- Purpose: insulate one sensor lead from its neighbours and from the stator's iron edge, at 5 V.
- Quantity: nine per product, 1.8 million a year.
- The lead: 0.38 mm square, at most 0.65 mm across corners. Measured from the sensor body, it runs straight for 1 mm, slopes by up to about 6 degrees, and straightens again 0.4 mm above the circuit board.
- Neighbouring leads are 1.27 mm away at the body and 2.54 mm away at the board.
- Space along the lead: 13.1 mm from the body to the solder pad. A jig sets this distance, and the part must never push the board off the jig.
- Assembly: slid on from the lead's free end until it meets the body. The lead is then soldered at the board, right beside the part's other end, and flux gas must escape.
- In use: bent by hand with the lead, by about 20 degrees, then -20 to 120 °C with vibration.

Soldering heat beside the open end rules out PVC, which would soften and shrink back. PTFE bears it, bends with the lead, and is sold as thin extruded tube on reels, so the only work is a square cut.

The bore is 0.7 mm, which passes the largest lead with 0.05 mm to spare; the tube flexes over the lead's two bends. Beside a nominal lead it leaves 0.385 - 0.144 = 0.24 mm² for flux gas. A 0.1 mm wall makes the outside 0.9 mm, so neighbours at 1.27 mm pitch stay 0.37 mm apart.

The length is 13 mm in a space of 13.1 mm. Cut to within 0.1 mm, the longest sleeve just reaches the pad without lifting the board, and solder closes the gap left by the others. The thin wall could be cut by a sharp iron edge, so that needs a test.

The model, in CadQuery:

```python
"""Sleeve. Insulating tube, cut from the reel; centred on its origin."""

import cadquery as cq

SLEEVE_D = 0.9
SLEEVE_BORE = 0.7  # passes the largest lead, 0.65 across corners, and vents the hole in soldering
SLEEVE_L = 13

result = (
    cq.Workplane("XY")
    .circle(SLEEVE_D / 2)
    .circle(SLEEVE_BORE / 2)
    .extrude(SLEEVE_L / 2, both=True)
)
```
